This body piece covers the left rear corner of a patrol robot, between the mouldings above and the open wheel well below. Datum: X forward from midway between the axles, Y left, Z up from the ground (mm).

- Outer faces in plan: through (−578,530), (−632,478), (−683,293) and on to (−683,215), with edges rounded to 8.
- Lower edge of the mouldings above (rear fascia up to y=293, lamp moulding from y=295), in (y,z): (215,621), (335,558), (530,566).
- Lower body line, in (y,z): (215,463), (479,518), (530,522).
- Tail panel: ends at y=213. Side panel: ends at x=−576. Both grow in the sun.
- Deck: underside at z=515, 4.76 thick. Two M5 screws come up through it at (−628,340) and (−598,420) into posts above, and can clamp this piece too.
- It carries only its own weight, spray and the knock of a hand.
- Ten a year, painted to match.

Three facets meet here with brackets behind them, and only ten are made a year. Sintered PA12 gives faces, brackets and ribs in one piece without a tool.

The wall is 3 mm and follows the given facets. The top edge stays 0.5 mm under the mouldings above, a plain seam between like materials. Beside the tail and side panels the gap is at least 2 mm, for their growth.

Two tabs, 24 mm wide and 5 mm thick, lie flat under the deck. The screws that hold the posts above clamp them as well, so this piece needs no fasteners of its own and draws off rearward once they are out.

Against a push on the corner, two 4 mm ribs brace the inner tab against the wall. All ribs are trimmed 2 mm above the lower body line, so they cannot be seen from straight behind; from the side the inner tab's ribs do show, as that line rises toward the side panel. At the outer tab the trim leaves hardly anything of them and thins the tab itself to 2.4 mm at its outer edge by the wall, and it is the weaker one.

CAD program (build123d, mm):

```python
"""Left tail corner."""

import functools
import math
from build123d import *

DECK_Z = 515
BODY_Y, NOSE_X, TAIL_X, ROOF_Z = 530, 742, -683, 735
BELT_Z0, BELT_Z1, SHOULDER_Z, ROOF_Y = 598, 638, 670, 432
NOSE_Y, TAIL_Y = 250, 293  # creases in the plan of nose and tail; this piece runs across the one at the tail
TAPER_X = 405
SIDE_END_X = -578
PLAN = [(NOSE_X, 0), (NOSE_X, NOSE_Y), (680, 462), (TAPER_X, BODY_Y), (SIDE_END_X, BODY_Y), (-632, 478), (TAIL_X, TAIL_Y), (TAIL_X, 0)]
HOOD_X = 285
BROW_Z = 626
TAIL_BREAK_Z = 680
TAIL_LEAN = 30
WALL = 3
COVER_SINK = 4
SEAM = 0.5
EDGE_R = 8
DRAFT = 4
COVER_END_X = -655
TAIL_LINE = [(0, 621), (215, 621), (335, 558), (BODY_Y + 10, 566)]
TAIL_CHIN_LINE = [(215, 463), (479, 518), (BODY_Y + 10, 523)]
TAB_W = 24
TAB_T = 5
TAB_RIB = 4
CAP_POSTS = [((-628, 340), 165, 568, 610), ((-598, 420), 165, 570, 610), ((-500, 465), 90, 604, 636)]
CLEAR = {3: 3.4, 4: 4.5, 5: 5.5, 6: 6.6, 8: 9, 10: 11, 12: 13}
DOWN = (Align.CENTER, Align.CENTER, Align.MAX)
TOP, SIDE, END = Plane.XY, Plane.XZ, Plane.YZ
CUT, COMMON = Mode.SUBTRACT, Mode.INTERSECT
Z = Vector(0, 0, 1)
FAR = 1500


def tan(degrees):
    return math.tan(math.radians(degrees))


def outline(points, plane=TOP):
    """A closed sketch through (u, v) corners; a third number rounds that corner."""
    with BuildSketch(plane) as sketch:
        Polygon(*[p[:2] for p in points], align=None)
        for u, v, radius in (p for p in points if len(p) > 2):
            fillet(sketch.vertices().sort_by_distance((u, v, 0))[0], radius)
    return sketch.sketch


def prism(points, plane, start=-FAR, end=FAR):
    """An outline drawn on TOP, SIDE or END and run from start to end along Z, Y or X."""
    way = -plane.z_dir if plane is SIDE else plane.z_dir
    with BuildPart() as part:
        extrude(outline(points, Plane(way * start, plane.x_dir, plane.z_dir)), end - start, dir=way)
    return part.part


def holes(diameter, depth, places):
    with Locations(*places):
        Cylinder(diameter / 2, depth, align=DOWN, mode=CUT)


def block(x0, x1, y0, y1, z0, z1, mode=Mode.ADD):
    with Locations((x0, y0, z0)):
        Box(x1 - x0, y1 - y0, z1 - z0, align=Align.MIN, mode=mode)


def facet(a, b, z, lean=0):
    """The plane over the plan edge from a to b, leaning in from height z."""
    out = (Vector(*b) - Vector(*a)).cross(Z).normalized()
    return Plane((*a, z), z_dir=out + Z * tan(lean))


SKIN_TOP = ROOF_Z + COVER_SINK
SHOULDER = facet(PLAN[3], PLAN[4], SHOULDER_Z, math.degrees(math.atan2(BODY_Y - ROOF_Y, SKIN_TOP - SHOULDER_Z)))
HOOD = Plane((HOOD_X, 0, SKIN_TOP), z_dir=(SKIN_TOP - BROW_Z, 0, NOSE_X - HOOD_X))
CHEEK_TOP = Vector(HOOD_X, ROOF_Y + 8, SKIN_TOP)
CHEEK = Plane(CHEEK_TOP, z_dir=(Vector(*PLAN[3], BELT_Z1) - CHEEK_TOP).cross(Vector(*PLAN[2], BELT_Z1 - 4) - CHEEK_TOP) * -1)
FACETS = [
    Plane.XY.offset(SKIN_TOP), HOOD, SHOULDER, CHEEK,
    *[facet(a, b, 0) for a, b in zip(PLAN, PLAN[1:])],
    *[facet(a, b, TAIL_BREAK_Z, TAIL_LEAN) for a, b in zip(PLAN[4:], PLAN[5:])],
]
COVER_FACETS = [  # for the robot's top cover; not used in this piece
    facet(PLAN[3], PLAN[4], BELT_Z1, DRAFT),
    facet((COVER_END_X - COVER_SINK, 1), (COVER_END_X - COVER_SINK, 0), BELT_Z1, DRAFT),
    facet((-585, 505), (COVER_END_X - COVER_SINK, TAIL_Y + 10), BELT_Z1, DRAFT),
]


@functools.cache
def core(depth, cover=False):
    """The sharp-edged body whose facets lie depth under the skin."""
    with BuildPart() as part:
        block(-FAR, FAR, -FAR, FAR, BELT_Z0 - 40 if cover else 340, FAR)
        for plane in FACETS + COVER_FACETS * cover:
            origin, normal = plane.offset(-depth).origin, plane.z_dir
            for side in (1, -1) if abs(normal.Y) > 1e-6 else (1,):
                split(bisect_by=Plane((origin.X, side * origin.Y, origin.Z), z_dir=(normal.X, side * normal.Y, normal.Z)), keep=Keep.BOTTOM)
    return part.solid()


@functools.cache
def skin(inset=0.0):
    return core(EDGE_R).offset_3d([], EDGE_R - inset, kind=Kind.ARC)


@functools.cache
def shell():
    with BuildPart() as part:
        add(skin())
        add(skin(WALL), mode=CUT)
    return part.part


def tabs(places, lower_edge):
    """Tabs under the deck, clamped by the screws of the posts above it; two ribs run from each to the wall, as far as the trim over lower_edge leaves them."""
    heel, half = -TAB_W / 2, TAB_W / 2
    rib = [(heel, DECK_Z), (heel, DECK_Z - 12), (90, DECK_Z - 100), (90, DECK_Z)]
    with BuildPart() as part:
        for place, heading, _, _ in places:
            with Locations(Pos(*place) * Rot(0, 0, heading)):
                block(heel, 90, -half, half, DECK_Z - TAB_T, DECK_Z)
                add([prism(rib, SIDE, y, y + TAB_RIB) for y in (-half, half - TAB_RIB)])
        add(skin(WALL / 2), mode=COMMON)
        add(prism(above(lower_edge, 2), END), mode=COMMON)
    add(part.part)
    holes(CLEAR[5], TAB_T, [(*p[0], DECK_Z) for p in places])


def above(line, lift=0):
    return [(u, v + lift) for u, v in line] + [(line[-1][0], FAR), (line[0][0], FAR)]


def below(line, lift=0):
    return [(u, v + lift) for u, v in line] + [(line[-1][0], 0), (line[0][0], 0)]


@functools.cache
def make_left_tail_corner():
    with BuildPart() as part:
        add(shell())
        add(prism(below(TAIL_LINE, -SEAM), END, -FAR, SIDE_END_X), mode=COMMON)
        add(prism(above(TAIL_CHIN_LINE), END), mode=COMMON)
        tabs(CAP_POSTS[:2], TAIL_CHIN_LINE)
    return part.part


result = make_left_tail_corner()
```
